A sensor head stands on a portal above a driverless truck. Between each upright post and the level beam on top, a slanting piece brings the frame inward.

- Post: steel box tube, 76.2 mm lengthwise and 38.1 mm across the truck. The datum is the centre of its top.
- Beam: the same tube, lying flat. The centre of its end is 125.3 mm inward and 217 mm up.
- Both joints are welded all round.
- Up to three leads, each up to 6 mm thick, run from the post through this piece into the beam, out of sight.
- Beam and head weigh about 20 kg, shared by two such pieces; allow three times that for bumps.
- The lidar needs a stiff stand.
- 400 a year, indoors.

The two end points lie 250.6 mm apart on a line that leans 30° from upright. A straight length of the posts' own tube, 76.2 x 38.1 mm with 3.2 mm walls, joins them and gives the leads 31.7 mm of clear height inside.

Each end is cut at half the angle between its tubes, so that the outlines match for welding. The post turns by 30°, which makes a 15° cut; the beam turns by 60°, which makes a 30° cut. Both cuts shorten the inner side.

Strength is no issue: 300 N at 125 mm is 37 N m, and over a modulus of 8,200 mm³ that is about 4.5 MPa. The section is there for stiffness and for the leads. S235 tube needs only a saw with a swivelling head, and is painted with the finished frame.

The part in CadQuery (millimetres):

```python
"""Tower knee. The origin is the centre of the post's top; z runs up the slant, 30 degrees from upright, and +y is the inner side."""

from math import cos, radians, tan
import cadquery as cq

TUBE_W, TUBE_H, TUBE_WALL, TUBE_R = 76.2, 38.1, 3.175, 6
KNEE_Z = 1735
BEAM_Z = 1952
KNEE_ANGLE = 30


def tube(length, start=0, end=0):
    """Box tube along z; bevels shorten its +y side."""
    blank = cq.Workplane("XY", origin=(0, 0, -TUBE_H))
    height = length + 2 * TUBE_H
    outer = blank.rect(TUBE_W, TUBE_H).extrude(height).edges("|Z").fillet(TUBE_R)
    bore = (
        blank.rect(TUBE_W - 2 * TUBE_WALL, TUBE_H - 2 * TUBE_WALL)
        .extrude(height)
        .edges("|Z")
        .fillet(TUBE_R - TUBE_WALL)
    )
    start_rise, end_rise = TUBE_H * tan(radians(start)), TUBE_H * tan(radians(end))
    side = (
        cq.Workplane("YZ")
        .polyline([
            (-TUBE_H, -start_rise),
            (TUBE_H, start_rise),
            (TUBE_H, length - end_rise),
            (-TUBE_H, length + end_rise),
        ])
        .close()
        .extrude(TUBE_W, both=True)
    )
    return outer.cut(bore).intersect(side)


KNEE_L, KNEE_BEVEL, BEAM_BEVEL = (BEAM_Z - KNEE_Z) / cos(radians(KNEE_ANGLE)), KNEE_ANGLE / 2, 45 - KNEE_ANGLE / 2


def make_tower_knee():
    return tube(KNEE_L, KNEE_BEVEL, BEAM_BEVEL)


result = make_tower_knee()
```
